A pair of these turns one jaw of a log grapple. Origin at the jaw's pivot, x outward, y up. The lever is fixed to the jaw's cross tube, 65 mm outside, centred at (98, 0). It holds two 29.75 mm pins: one at (0, 78) for the hydraulic cylinder, one at (-6, -64) for the bars that keep both jaws in step. The jaw's own 29.75 mm pivot pin runs straight through at the origin and must stay clear. With the jaws pried, one lever sees 20.6 kN at the upper pin and 27 kN at the lower. Its pair stands 101 mm away, and the pins must slide through both. Make it for 400 pieces a year, painted, in mud.

Two pins on either side of a third that must not be touched give a C-shaped plate. It is 10 mm S355, laser cut, with a 55 mm radius hub round the tube and a 28 mm radius eye round each pin. The throat is a 24 mm radius about the pivot, which leaves 9 mm round the pivot pin; both turn together, so that gap never changes.

The lower arm is the harder worked. Beside the throat it is about 66 mm deep, 39 mm from the pin. Even with the force square to the arm that is 27 kN × 39 mm / (10 × 66²/6) = 145 MPa.

The tube hole has 0.4 mm clearance for welding. Both 30 mm pin holes are bored in one set-up, since their spacing must fit the mandrels of the welding jig. The jig holds the lower hole in its place from the pivot, which sets the timing of the jaws; the upper one serves only the cylinder.

The model, in OpenSCAD:

```openscad
// Inner lever. Reaches round the main pin to the timing pin

$fn = 180;

PIN_D = 30;
WELD_GAP = 0.4;  // on the diameter of what is welded into a cut hole
LEAD_IN = 1;
TUBE_AT = [98, 0];
TUBE_D = 65;
UPPER_PIN = [0, 78];
LOWER_PIN = [-6, -64];
LEVER_T = 10;
LEVER_HUB_R = 55;
LEVER_EYE_R = 28;
LEVER_THROAT_R = 24;

eps = 0.01;

// Each arc is [x, y, radius]; a negative radius makes a hollow.
LEVER = [[each TUBE_AT, LEVER_HUB_R], [each UPPER_PIN, LEVER_EYE_R]];
TIMING_LEVER = [each LEVER, [0, 0, -LEVER_THROAT_R], [each LOWER_PIN, LEVER_EYE_R]];
pins = [UPPER_PIN, LOWER_PIN];

// The direction from a to b, in degrees.
function bearing(a, b) = atan2(b[1] - a[1], b[0] - a[0]);

// The heading of the straight that leaves arc a and meets arc b.
function heading(a, b) =
    bearing(a, b) + asin((a[2] - b[2]) / norm([b[0] - a[0], b[1] - a[1]]));

// The points along arc b, between the straights from arc a and to arc c.
function arc_points(a, b, c) =
    let (
        start = heading(a, b),
        turn = (heading(b, c) - start + 720) % 360,
        sweep = turn > 180 ? turn - 360 : turn,
        steps = ceil(abs(sweep) * $fn / 360)
    )
    [for (i = [0 : steps])
        let (h = start + sweep * i / steps)
        [b[0] + b[2] * sin(h), b[1] - b[2] * cos(h)]];

// The face inside a row of arcs, taken counter-clockwise and joined by straights.
module outline(arcs) {
    n = len(arcs);
    polygon([for (i = [0 : n - 1])
        each arc_points(arcs[(i + n - 1) % n], arcs[i], arcs[(i + 1) % n])]);
}

// A pin hole through the plate, chamfered at both rims.
module pin_hole(d, t, c) {
    translate([0, 0, -eps])
        cylinder(h = t + 2 * eps, d = d);
    translate([0, 0, -eps])
        cylinder(h = c + eps, r1 = d / 2 + c + eps, r2 = d / 2);
    translate([0, 0, t - c])
        cylinder(h = c + eps, r1 = d / 2, r2 = d / 2 + c + eps);
}

difference() {
    linear_extrude(LEVER_T)
        outline(TIMING_LEVER);
    translate([each TUBE_AT, -eps])
        cylinder(h = LEVER_T + 2 * eps, d = TUBE_D + WELD_GAP);
    for (p = pins)
        translate(p)
            pin_hole(PIN_D, LEVER_T, LEAD_IN / 2);
}
```
